A truck's traction motor stands upright on a slewing ring and turns with it. This part joins them. The ring's upper face is z = 0.

- Ring: bore 115, eight 9 mm holes on a 139 circle, the first at 22.5°. Its sealed gap lies at 178 diameter and must stay free.
- M8 screws pass down through part and ring into the gearbox; the motor covers their heads.
- The gearbox's 80 mm neck rises to z = 18.
- Motor: 80 mm pilot, 4 deep; 176 mm flange with four 9 mm holes on a 158 circle at 45°. Motor and neck must share one axis. The motor's face stands at z = 26.
- A fixed plate surrounds the part with a 180 mm hole, up to z = 18. A notch of 99 mm radius in it gives the stop dowel room; the notch's ends meet the dowel at 95° each way.
- A 12 × 30 dowel, at z = 10 and −90°, ends at radius 97 and stops the steering. It meets 3.2 kN.
- 300 a year.

Gearbox and motor must line up, so both fit one 80 mm bore, turned through. The neck guides the part in: the bore is 17 mm down it before the end of the 114.6 mm spigot reaches the ring. The spigot only lengthens the bore, and is 0.4 mm loose in the ring; a close fit there would fight the bore. The bore's lower edge meets the neck first, so it has a chamfer of 1 mm at 45°, like the upper edge. It finds the neck from 1 mm off the axis, where a sharp edge would catch at a few hundredths.

C45 bar is turned, then drilled and tapped. The part bears on the ring over 164 mm diameter. Outside that it is relieved by 2 mm, so the 176 mm rim stays off the seal and turns with 2 mm to spare in the fixed plate.

The eight screw heads sink into counterbores 9 mm deep, below the motor's flange. Four M8 threads between them hold the motor.

The stop dowel presses 21 mm into a blind radial hole between two screws and stands out 9 mm. At 3.2 kN its shear is about 28 MPa.

The model, in build123d:

```python
"""Motor adapter. It lies on the slewing ring at z = 0."""

import math
from build123d import *

CLEAR = {3: 3.4, 4: 4.5, 5: 5.5, 6: 6.6, 8: 9, 10: 11, 12: 13.5, 16: 17.5}  # clearance holes by thread; tapped holes are drawn at the major diameter
SLEW_BORE = 115
SLEW_INNER_PCD = 139
SLEW_SCREWS = 8
SLEW_LAND, SLEW_SPIGOT = 164, (SLEW_BORE - 0.04, 6)
ADAPTER_D, ADAPTER_H, ADAPTER_SINK, MOTOR_PILOT, MOTOR_PCD = 176, 26, 9, 80, 158
ADAPTER_SPIGOT = SLEW_BORE - 0.4  # loose in the ring: the gearbox's neck and the motor's pilot share the adapter's one bore
STEER_PIN = (12, 30)
STEER_PIN_OUT = 9
STEER_PIN_Z = 10
ADD = Mode.ADD
CUT = Mode.SUBTRACT
ON = (Align.CENTER, Align.CENTER, Align.MIN)


def sin(angle):
    return math.sin(math.radians(angle))


def cos(angle):
    return math.cos(math.radians(angle))


def ring_of(d, count, start=0):
    return [(d / 2 * cos(start + 360 * k / count), d / 2 * sin(start + 360 * k / count)) for k in range(count)]


def outline(corners, mode=ADD):
    """Sketches a closed outline through (x, y) or (x, y, radius) corners."""
    points, edges, ends = [Vector(*c[:2]) for c in corners], [], []
    for k, corner in enumerate(corners):
        point, r = points[k], corner[2] if len(corner) > 2 else 0
        back, ahead = (points[k - 1] - point).normalized(), (points[(k + 1) % len(points)] - point).normalized()
        half = back.get_angle(ahead) / 2
        ends.append([point + way * (r * cos(half) / sin(half)) for way in (back, ahead)])
        if r:
            edges.append(Edge.make_three_point_arc(ends[k][0], point + (back + ahead).normalized() * (r / sin(half) - r), ends[k][1]))
    edges += [Edge.make_line(a[1], b[0]) for a, b in zip(ends, ends[1:] + ends[:1]) if (a[1] - b[0]).length > 1e-6]
    face = Face(Wire(edges))
    add(face if face.normal_at().Z > 0 else -face, mode=mode)


def rod(d, start, end, mode=ADD):
    way = Vector(end) - Vector(start)
    with Locations(Plane(start, z_dir=way)):
        Cylinder(d / 2, way.length, align=ON, mode=mode)


def drilled(d, mouth, floor):
    """A blind hole that ends in the drill's point."""
    rod(d, mouth, floor, CUT)
    with Locations(Plane(floor, z_dir=Vector(floor) - Vector(mouth))):
        Cone(d / 2, 0, 0.3 * d, align=ON, mode=CUT)


def rods(d, places, zs, mode=ADD):
    with Locations(*[(x, y, min(zs)) for x, y in places]):
        Cylinder(d / 2, abs(zs[1] - zs[0]), align=ON, mode=mode)


def turned(profile, mode=ADD):
    """Revolves (diameter, z) or (diameter, z, radius) corners about the z axis."""
    with BuildSketch(Plane.XZ) as section:
        outline([(p[0] / 2, *p[1:]) for p in profile])
    revolve(section.sketch, Axis.Z, mode=mode)


SLEW_INNER_HOLES, MOTOR_HOLES = ring_of(SLEW_INNER_PCD, SLEW_SCREWS, 180 / SLEW_SCREWS), ring_of(MOTOR_PCD, 4, 45)
STEER_PIN_FOOT = ADAPTER_D / 2 + STEER_PIN_OUT - STEER_PIN[1]

spigot, deep = ADAPTER_SPIGOT, SLEW_SPIGOT[1]
with BuildPart() as adapter:
    turned([(MOTOR_PILOT, 1 - deep), (MOTOR_PILOT + 2, -deep), (spigot - 2, -deep), (spigot, 1 - deep), (spigot, 0), (SLEW_LAND, 0), (SLEW_LAND, 2), (ADAPTER_D, 2), (ADAPTER_D, ADAPTER_H), (MOTOR_PILOT + 2, ADAPTER_H), (MOTOR_PILOT, ADAPTER_H - 1)])
    with Locations(*[(x, y, ADAPTER_H) for x, y in SLEW_INNER_HOLES]):
        CounterBoreHole(CLEAR[8] / 2, 7, ADAPTER_SINK)
    rods(8, MOTOR_HOLES, (0, ADAPTER_H), CUT)
    drilled(STEER_PIN[0] - 0.02, (0, -ADAPTER_D / 2, STEER_PIN_Z), (0, 1 - STEER_PIN_FOOT, STEER_PIN_Z))

result = adapter.part
```
